A laboratory machine stands on two parallel floor rails, each a hollow section 110 mm wide and 50 mm high, 1,000 mm long, with 3 mm walls and 5 mm corner radii. Design the tie that joins them at each end: the rails' facing sides are 1,050 mm apart, and the tie's outer side finishes level with the rails' ends. Posts on the rails lean inward under load and put 80 N m of bending into each tie. People step over it, so it may not stand higher than the rails; the room is dry, and four are needed a year.

The tie has to hold two rails square and 1,050 mm apart, and carry 80 N m.

I use the rails' own section, 110 × 50 × 3 mm in S235, sawn square to 1,050 mm. Top and bottom then lie level with the rails, so nothing stands up to trip over. The 110 mm width gives a long weld at each end, which keeps the corner square.

Strength decides nothing here: the section modulus is about 15,900 mm³, so 80 N m gives 5 MPa. A smaller tube would carry the load, but it would need a second stock size and leave a shorter weld.

It has no holes. Square cuts on a stop are all the shaping it needs, and the finish is black paint.

CAD program (CadQuery, mm):

```python
"""Floor tie."""

import cadquery as cq

POST_X = 525
POST_W = 110
POST_WALL = 3
POST_R = 5
RAIL_H = 50  # floor rails


def make_tube(length, width, height, wall, radius):
    """Along x from 0."""
    outer = cq.Workplane("YZ").rect(width, height).extrude(length).edges("|X").fillet(radius)
    inner = (
        cq.Workplane("YZ")
        .rect(width - 2 * wall, height - 2 * wall)
        .extrude(length)
        .edges("|X")
        .fillet(max(radius - wall, 0.5))
    )
    return outer.cut(inner)


result = make_tube(length=2 * POST_X, width=POST_W, height=RAIL_H, wall=POST_WALL, radius=POST_R)
```
